- Pivot on which a mower blade swings freely under a spinning disc, and by which the owner changes the blade.
- Blade: 0.8 mm thick, hole 6.3 mm, weight 3 g.
- Disc: a flat face 1.3 mm above the blade's underside, with an M4 thread 6 mm deep.
- A fixed guard lies 5.6 mm below the blade's underside.
- Pull from the spinning blade: 20 N. Allow 200 N for a stone.
- Sand, wet grass and constant small swings.
- Needed: 100,000 a year.

An ordinary screw would clamp the blade, so this one has a shoulder that seats on the disc first. The shoulder is 6 mm across and 1.4 mm long. The 0.8 mm blade keeps 0.6 mm of height and 0.3 mm in its hole, enough to swing with some sand in the joint.

The head is 9.5 mm across, so the blade cannot slip over it. It ends 2.5 mm below the blade and leaves 3.1 mm to the guard. A bevelled edge lets grass slide past, and a 2.5 mm hexagon socket takes the key.

A stone's 200 N shears the 3.1 mm relief under the shoulder with 26 MPa and, on a lever of 1 mm, bends it with at most 68 MPa. Strength is therefore easy; wear on the shoulder decides the material. Boron steel is headed in two blows, the M4 thread is rolled, and the screw is hardened to class 10.9 and zinc coated. At 100,000 a year heading wastes far less steel than turning.

With friction alone to hold the screw, the blade's swings and knocks could work it loose and throw the blade. The M4 thread therefore carries a patch of thread locker, which is not drawn. The patch holds reliably only once, so the owner fits a new screw each time a blade is turned or changed.

The model, in FreeCAD:

```python
"""Blade screw."""

import math
import FreeCAD as App
import Part
from FreeCAD import Vector

DISC_Z = 1.3


def polar(r, degrees, about=(0, 0)):
    return about[0] + r * math.cos(math.radians(degrees)), about[1] + r * math.sin(math.radians(degrees))


def ring_of(r, count, first=0, about=(0, 0)):
    return [polar(r, first + k * 360 / count, about) for k in range(count)]


def turned(points):
    """A half section (r, z) revolved about z."""
    corners = [Vector(r, 0, z) for r, z in points]
    section = Part.Face(Part.makePolygon(corners + corners[:1]))
    return section.revolve(Vector(0, 0, 0), Vector(0, 0, 1), 360)


def hexagon(flats, z0, z1):
    corners = [Vector(x, y, z0) for x, y in ring_of(flats / math.sqrt(3), 6)]
    section = Part.Face(Part.makePolygon(corners + corners[:1]))
    return section.extrude(Vector(0, 0, z1 - z0))


BLADE_SCREW_SOCKET = (2.5, -2.5, -0.5)
BLADE_SCREW_PROFILE = [(3.8, -2.5), (4.75, -1.5), (4.75, -0.1), (3, -0.1), (3, DISC_Z), (1.55, DISC_Z), (1.55, DISC_Z + 1), (2, DISC_Z + 1), (2, DISC_Z + 5.5), (1.55, DISC_Z + 6)]

screw = turned([(0, -2.5), *BLADE_SCREW_PROFILE, (0, DISC_Z + 6)])
screw = screw.cut(hexagon(*BLADE_SCREW_SOCKET))

result = screw
Part.show(result)
```
